Forty thin press-in tails must all find their holes in a host board in one stroke. We need a part that holds them in position relative to the connector's two locating posts, and that keeps the contact wafers from dropping out before then.

Datum: connector's front face x = 0, counted rearward; centreline y = 0, positive to the right as seen from the front.

- Posts: 1.5 mm diameter, at x 4.9, y ±5.4, pointing down.
- Tails: each has a shank 0.9 x 0.3 mm, long side along x. Four rows, 2.7 apart. Five tails of each row stand at x 3.35 onward, y -3.6 to 2.8; the other five at x 4.65 onward, y -2.8 to 3.6. Both sets are 1.6 apart in y. The shanks end 0.85 below the connector's underside, and the tails' tips 3.0 below it. The tips, 0.23 x 0.3 mm, enter plated holes of 0.75 in the board.
- Gap between the connector's underside and the board: 1.0 mm.
- The connector ends at x 14.1, and the shield's walls are 14.0 apart.

It goes on from below, over tails and posts together. Service is up to 105 °C; 300,000 a year.

The 1.0 mm gap sets the thickness, so this is a flat plate, moulded in PBT with 30% glass in a plain two-part mould. Every hole runs along the draw.

Each tail gets a 1.0 mm round hole. A 0.9 x 0.3 shank measures 0.95 across its corners, so it can stray only about 0.03 from centre along x, but 0.07 along y, its thin way. The board's 0.75 holes leave a centred tip 0.2 each way in y, so a tail that is merely shifted still enters. One that is bent where it leaves its wafer may not: 0.07 at the shank's end grows to 0.07 x 3.0 / 0.85 = 0.25 at the tip. The plate alone can't rule this out, so a camera must measure the tips of every connector once the plate is on, and a connector with a tip more than 0.1 off in y is rejected. The other 0.1 is left for the board's holes and the posts' play. The tails enter from above, where a 60 degree funnel opens each hole to 1.25. The closest tail holes are 1.53 mm apart, which leaves 0.53 of plastic between the bores and 0.28 at the funnels.

The plate grips the posts by friction. A plain tight hole would strain the whole collar, so the hole is 1.6 mm with six pointed ribs whose tips lie on 1.4. The ribs crush on the 1.5 post and centre it. Collars of 3 mm diameter surround both holes where they overhang the plate's edge.

The part in FreeCAD (millimetres):

```python
"""Tail organiser. Pressed onto the posts from below, it holds the forty tails true to them and locks the wafers in the housing.
Here x runs forward from the connector's front face, so the brief's rearward places are negative; the board lies at z = 0."""

import math

import FreeCAD as App
import Part
from FreeCAD import Vector

T = 0.25
PORT_DEPTH = 48.8
LENGTH = 63.2
PLAY = 0.05
REAR = -LENGTH + T
POST_X = -4.9
POST_Y = 5.4
POST_D = 1.5
BODY_L = -REAR - PORT_DEPTH - PLAY
RIB = 1.4
PITCH = 0.8
WAFER_COUNT = 10
TRACE_X, TRACE_PITCH, STAGGER = -4, 2.7, 0.65  # middle of the front row, the rows' pitch, and how far wafer A's tails stand before a row's middle and wafer B's behind it
GUIDE_D = 1
FUNNEL_D = 1.25
ORGANISER_T, COLLAR_D, GRIP = 1, 3, 0.1
CRUSH_RIBS, CRUSH_R = 6, 0.15  # pointed ribs in each collar, and the circle round their section
ROWS, KINDS = range(4), "AB"  # tail rows from the front back; wafers A and B alternate, with staggered tails


def wafer_places(kind):
    return [(i - (WAFER_COUNT - 1) / 2) * PITCH for i in range(KINDS.index(kind), WAFER_COUNT, 2)]


def tail_x(row, kind):
    return TRACE_X - row * TRACE_PITCH + (STAGGER if kind == "A" else -STAGGER)


posts = [Vector(POST_X, -POST_Y, 0), Vector(POST_X, POST_Y, 0)]
organiser = Part.makeBox(BODY_L, 2 * POST_Y, ORGANISER_T, Vector(-BODY_L, -POST_Y, 0))
uprights = [e for e in organiser.Edges if e.BoundBox.ZLength > ORGANISER_T / 2]
organiser = organiser.makeFillet(RIB / 4, uprights)
collars = [Part.makeCylinder(COLLAR_D / 2, ORGANISER_T, post) for post in posts]
organiser = organiser.multiFuse(collars).removeSplitter()

rib_x = (POST_D - GRIP) / 2 + CRUSH_R  # their tips crush on the post
corners = [
    Vector(rib_x + CRUSH_R * math.cos(math.radians(a)), CRUSH_R * math.sin(math.radians(a)), 0)
    for a in (60, 180, 300)
]
rib = Part.Face(Part.makePolygon(corners + corners[:1])).extrude(Vector(0, 0, ORGANISER_T))
ribs = [rib.rotated(Vector(0, 0, 0), Vector(0, 0, 1), i * 360 / CRUSH_RIBS) for i in range(CRUSH_RIBS)]
bore = Part.makeCylinder(POST_D / 2 + PLAY, ORGANISER_T).cut(ribs)
for post in posts:
    organiser = organiser.cut(bore.translated(post))

funnel_h = (FUNNEL_D - GUIDE_D) / 2 / math.tan(math.radians(60 / 2))
guide_h = ORGANISER_T - funnel_h
guide = Part.makeCylinder(GUIDE_D / 2, guide_h).fuse(
    Part.makeCone(GUIDE_D / 2, FUNNEL_D / 2, funnel_h, Vector(0, 0, guide_h))
)
result = organiser.cut(
    [guide.translated(Vector(tail_x(row, kind), y, 0)) for row in ROWS for kind in KINDS for y in wafer_places(kind)]
)
Part.show(result)
```
